- Carries a small encoder board on the end of a fixed hollow shaft, inside a wheel.
- Datum: the shaft's end face, 17 mm across, with a 6 mm bore and two M2 threads at radius 5.5.
- The board is 16 mm across and 1.2 mm thick, and has matching 2.2 mm holes. Its underside sits 7.8 mm from the datum, so that its chip faces a turning magnet at the right distance.
- Under the board's middle hang a socket, 3 x 6 mm, and a plug 5 mm wide; mated, they reach 6.2 mm down. The plug mustn't work loose.
- Four 0.7 mm wires come up the bore.
- A bearing of 17 mm bore slides over everything at assembly.
- Two M2 x 12 screws; 20,000 a year.

The bearing's bore sets the outside: 16.6 mm leaves 0.2 mm all round. The height is 7.8 mm, to place the board.

A cup gives the plug its room and its lock. The 1.5 mm floor ends 0.1 mm below the mated plug, which therefore can't slide out. Its 4 mm hole passes the wires but not the 5 mm plug.

Two posts, 4.8 mm across, grow out of the wall and carry the board round the screws. The screws clamp board and mount together, with 3 mm of thread in the shaft. A pilot of 5.9 mm enters the shaft's bore and centres the mount for the sensor.

Glass-filled PA6 stays stiff under the screws. The cup opens away from the shaft with 1 degree of draft, so it is moulded in a plain two-part tool.

The model, in CadQuery:

```python
"""Encoder mount. A cup round the encoder's plug, whose floor keeps the plug in. Its face toward the shaft is z = 0, and it opens toward -z."""

from math import radians, tan
import cadquery as cq

CAVITY_DRAFT = 1
LEAD_IN = 0.5
WIRE_BORE_D = 6
MOUNT_D = 16.6
MOUNT_H = 7.8
MOUNT_WALL = 1.5
PILOT_H, PILOT_BORE_D, MOUNT_PLAY = 1.5, 4, 0.1  # centres the mount in the shaft
POSTS, POST_R, POST_D, BOARD_HOLE_D = 2, 5.5, 4.8, 2.2
CAVITY_SLOPE = tan(radians(CAVITY_DRAFT))

outer, pilot = MOUNT_D / 2, (WIRE_BORE_D - MOUNT_PLAY) / 2
mouth = outer - MOUNT_H * CAVITY_SLOPE


def pocket(z):
    """The cavity's section at height z, with the posts left standing."""
    draft = (z + MOUNT_H) * CAVITY_SLOPE
    return (
        cq.Sketch()
        .circle(mouth - MOUNT_WALL - draft)
        .parray(POST_R, 0, 360, POSTS)
        .circle(POST_D / 2 + draft, mode="s")
        .reset()
        .vertices()
        .fillet(1 - draft)
        .reset()
        .moved(cq.Location((0, 0, z)))
    )


cavity = cq.Workplane("XY").placeSketch(pocket(-MOUNT_H), pocket(-MOUNT_WALL)).loft(ruled=True)

mount = (
    cq.Workplane("XZ")
    .polyline([(0, PILOT_H), (pilot - 0.3, PILOT_H), (pilot, PILOT_H - 0.3), (pilot, 0), (outer, 0), (mouth, LEAD_IN - MOUNT_H), (mouth - 0.3, -MOUNT_H), (0, -MOUNT_H)])
    .close()
    .revolve(360, (0, 0, 0), (0, 1, 0))
    .cut(cavity)
    .edges(cq.selectors.BoxSelector((-outer, -outer, -MOUNT_WALL - 0.01), (outer, outer, -MOUNT_WALL + 0.01)))
    .fillet(0.4)
    .faces(">Z")
    .workplane(origin=(0, 0, PILOT_H))
    .hole(PILOT_BORE_D)
    .polarArray(POST_R, 0, 360, POSTS)
    .hole(BOARD_HOLE_D)
)

result = mount
```
